Line current of 150 A must pass through two closed ring coils with 450 ampere-turns, and 20 kA for 1 s, starting at 55 °C, may not heat the conductor past 250 °C. From the rings' common axis and the middle of the housing, both rings are 62 mm in the bore and 130 mm outside, and fill the length from 62 mm in front to 70 mm behind; 10 mm of resin and a 1.5 mm wrap must fit between them and the conductor. Copper hooks take the ends from 100 to 130 mm above the axis, 106.5 mm from the middle: the front one 26 mm to the right, the rear one 26 mm to the left. The housing ends 133 mm each way, and 6,000 are made a year, by hand.

Three turns at 150 A give the 450 ampere-turns. Each turn is 28 soft copper strips of 10 × 0.5 mm in a glass sleeve. Loose strips bend easily enough to thread through closed rings by hand, which a solid bar would not. Their 140 mm² carries 143 A/mm² in the fault and ends near 200 °C.

With sleeve and slack a turn takes 11 × 17 mm. Three lie side by side in the bores; with the wrap their corners are 19.6 mm from the axis, which leaves 11.4 mm of resin.

The ends bend round a 34 mm inside radius, from straight legs 128 mm long. That puts the upper run 10 mm of resin and a wrap above the rings. Two turns return there, slanting across by one turn's width, so the turns follow one another in series. The first and last rise as tails to the hooks, bare for 30 mm.

The model, in CadQuery:

```python
"""Primary winding. Threaded by hand through both coils and over two half-round formers, then bound tight with glass tape.

The origin is in the middle of the housing, 42.5 mm above the rings' common axis; the front is toward -Y, and Z points up.
"""

import cadquery as cq

HEIGHT = 222
CORE_OD = 116
COIL_Z = 84
PRIMARY_TURNS = 3
CUSHION, WINDING, SCREEN = 3, 3, 1
TAPED = CUSHION + WINDING + SCREEN
COIL_R = CORE_OD / 2 + TAPED
PRIMARY_STRIP, PRIMARY_STRANDS, SLEEVE, SLACK, TURN_EDGE = (10, 0.5), 28, 0.5, 2, 1.5
BARE_W, BARE_H = PRIMARY_STRIP[0], PRIMARY_STRANDS * PRIMARY_STRIP[1]
TURN_W, TURN_H = BARE_W + 2 * SLEEVE, BARE_H + 2 * SLEEVE + SLACK
WRAP = 1.5
MAIN_GAP = 10
LEG_L = 128
EYE_R = (COIL_R + MAIN_GAP + WRAP - TURN_H / 2) / 2
LOOP_R = EYE_R + TURN_H / 2
EYE_Z, TAIL_Y = COIL_Z + LOOP_R, LEG_L / 2 + LOOP_R
PAD_PROUD = 2
PAD_H = 40
PAD_Z = HEIGHT + PAD_PROUD
RISER_W = 30
RISER_T = 5
RISER_X = 16
TAIL_X = RISER_X + RISER_T + BARE_W / 2
TAIL_H = PAD_Z - PAD_H - EYE_Z


def turns_section(turns, plane, origin):
    outline = cq.Workplane(plane, origin=origin).rect(turns * TURN_W, TURN_H).val()
    return outline.fillet2D(TURN_EDGE, outline.Vertices())


def primary_room():
    """Three turns side by side in the bores; two cross over the coils, and the first and last rise as tails."""
    first = (PRIMARY_TURNS - 1) * TURN_W / 2
    end, end_x = cq.Vector(0, -LEG_L / 2, 0), cq.Vector(1, -LEG_L / 2, 0)

    lower = turns_section(PRIMARY_TURNS, "XY", (0, -TAIL_Y, 0))
    upper = turns_section(PRIMARY_TURNS - 1, "XY", (-TURN_W / 2, -TAIL_Y, 0))
    tail = turns_section(1, "XY", (first, -TAIL_Y, 0))
    half = (
        cq.Workplane(obj=cq.Solid.revolve(lower, [], 90, end, end_x))
        .union(cq.Solid.revolve(upper, [], 90, end_x, end))
        .union(cq.Solid.extrudeLinear(tail, [], cq.Vector(TAIL_X - first, 0, TAIL_H)))
    )

    lower = turns_section(PRIMARY_TURNS, "XZ", (0, -LEG_L / 2, -LOOP_R))
    upper = turns_section(PRIMARY_TURNS - 1, "XZ", (-TURN_W / 2, -LEG_L / 2, LOOP_R))
    return (
        half.union(half.rotate((0, 0, 0), (0, 0, 1), 180))
        .union(cq.Solid.extrudeLinear(lower, [], cq.Vector(0, LEG_L, 0)))
        .union(cq.Solid.extrudeLinear(upper, [], cq.Vector(TURN_W, LEG_L, 0)))
    )


def bare_ends():
    return (
        cq.Workplane("XY", origin=(0, 0, TAIL_H))
        .pushPoints([(s * TAIL_X, -s * TAIL_Y) for s in (1, -1)])
        .box(BARE_W, BARE_H, RISER_W, centered=(True, True, False))
    )


result = primary_room().union(bare_ends())  # the room of the sleeved turns in series, no closed ring
```
